A clear hood covers the coating zone of a chocolate enrober, keeping warmth in and hands out. This is its roof panel.
- Datum: the cabinet wall's front face. The hood reaches 465 mm out from it and is 644 mm wide outside.
- Front and side panels, 6 mm thick, stand under the roof's edges.
- A 4 mm strip of the same material as the roof lies under the rear edge, where the hinges are.
- Two hinges turn about an axis 1 mm in front of the datum and 7 mm above the roof. Each has two M5 screws, 28 mm apart and 17 mm from the axis. The hinges are centred 109 mm from the hood's sides.
- Opened 135 degrees, the roof leans on two rubber buffers, 247 mm from the axis and 7 mm in from each side.
- The whole hood weighs 6.6 kg and may need no more than 50 N to open.
- The air inside is at 45 °C at most.
- 40 a year, without moulds.

The hood has to be clear, and a mould is ruled out, so it is built up from flat sheets. The roof is cast acrylic, 6 mm thick, which a laser cuts cleanly and which can be cemented.

It measures 464 × 644 mm and laps over the front and both sides. Each joint is therefore a flat seam as wide as the 6 mm panel under it. The rear edge stays 1 mm off the cabinet.

With the hood shut, its weight hangs on four screws along that edge. The strip under it makes 10 mm of acrylic there. The holes are 17 mm from the edge, and at 5.5 mm they are loose on the M5 screws, so the screws don't wedge the sheet apart.

The panel weighs 464 × 644 × 6 mm³ × 1.19 g/cm³ = 2.1 kg, about a third of the hood. When open, it meets the buffers close beside the side panels, which back it up.

The model, in CadQuery:

```python
"""Hood top."""

import cadquery as cq

CLEAR = {3: 3.4, 4: 4.5, 5: 5.5, 6: 6.6, 8: 9, 10: 11}
SIDE = 650
CAB_X = 180
HOOD_T = 6
HOOD_U = 465
HOOD_Y = (3, SIDE - 3)
HINGE_X = CAB_X + 1
HINGE_Y = (112, SIDE - 112)
HINGE_HOLES = [(17, -14), (17, 14)]

HOOD_SCREWS = [(HINGE_X - CAB_X + a, y + b) for y in HINGE_Y for a, b in HINGE_HOLES]

top = (
    cq.Workplane("XY")
    .moveTo(HINGE_X - CAB_X, HOOD_Y[0])
    .rect(HOOD_U - (HINGE_X - CAB_X), HOOD_Y[1] - HOOD_Y[0], centered=False)
    .extrude(-HOOD_T)
    .cut(cq.Workplane("XY").pushPoints(HOOD_SCREWS).circle(CLEAR[5] / 2).extrude(-HOOD_T))
)

result = top
```
